A robot's mop plate hangs from its water tank on two magnetic holders, so that it pulls off by hand and still floats. This is the holder; 600,000 a year. Heights are above the floor, mm, all on one axis.

- Tank socket: 12.1 diameter, from z 14.8 to a roof at z 28, where a magnet of 8 x 3 lies flush.
- A second such magnet is glued into the holder, face to face with the first.
- The plate's post, 5 diameter, slides through the holder and ends at z 19. On it sits a screw with a flange of 7 and a head 1.8 high.
- The plate moves 1.5 down, where the flange must stop it, and 3.5 up.
- A spring, 7 outside and 6 inside, pushes up under the holder at z 13, with up to 4 N.
- Always damp.

The post has to slide while the magnet stays put, so the holder is a cup with a hole in its floor. I mould it in polycarbonate, because the wall round the magnet is only about 1.6 and takes a knock each time the magnets snap together.

Outside it is 11.6, which leaves 0.25 all round in the socket, and the top edge is chamfered to find its way in. The magnet sits in a pocket 3 deep at the top, flush with the rim, on a narrow ledge. The pocket is 0.15 wider than the magnet and opens upward, so only the glue keeps the tank's magnet from pulling it out: a two-part epoxy that stands damp, since superglue can craze polycarbonate.

Below it a bore of about 7.5 guides the screw's flange. The floor's upper face is at z 17.5, so the flange lands after 1.5 of drop. With the plate 3.5 up, the screw's head is at 24.3, still 0.7 under the magnet. The hole in the floor is 5.45 for the 5 mm post and opens slightly downward. The floor's underside, at z 13, is the spring's seat.

CAD program (build123d, mm):

```python
"""Mop cup. It slides on a post of the plate, under the head of a screw; its magnet holds it in the tank."""

import math
from build123d import *

DRAFT = 0.6
SMALL_BOSS = 5
LEAD_IN = 0.4  # chamfer of the top edge, which leads the cup into its socket
MAGNET_D = 8
MAGNET_H = 3
CUP_D, CUP_Z, CUP_FLOOR = 11.6, (13, 28), 17.5  # the cups that hold the mop in the tank


def one(faces):
    return Sketch() + list(faces)


def disc(d, *places):
    return one(Pos(x, y) * Face(Wire.make_circle(d / 2)) for x, y in places or [(0, 0)])


def prism(sketch, z0, z1, draft=DRAFT):
    """The sketch lies at z0, and the solid narrows by the draft toward z1."""
    solids, way = [], math.copysign(1, z1 - z0)
    for face in sketch.faces():
        solid = Solid.extrude(Pos(0, 0, z0) * face, (0, 0, z1 - z0))
        flanks = [f for f in solid.faces() if abs(f.normal_at().Z) < 0.5]
        solids.append(solid.draft(flanks, Plane((0, 0, z0), z_dir=(0, 0, way)), draft) if draft else solid)
    return Part() + solids


def pad(sketch, z0, z1, draft=DRAFT):
    add(prism(sketch, z0, z1, draft))


def pocket(sketch, z0, z1, draft=DRAFT):
    add(prism(sketch, z0, z1, draft), mode=Mode.SUBTRACT)


low, high = CUP_Z
with BuildPart() as cup:
    pad(disc(CUP_D), low, high - LEAD_IN)
    pad(disc(CUP_D - 0.4), high - LEAD_IN, high, 45)
    pocket(disc(MAGNET_D - 0.3), high, CUP_FLOOR)
    pocket(disc(MAGNET_D + 0.15), high - MAGNET_H, high, -DRAFT)
    pocket(disc(SMALL_BOSS + 0.45), CUP_FLOOR, low, -DRAFT)

result = cup.part
```
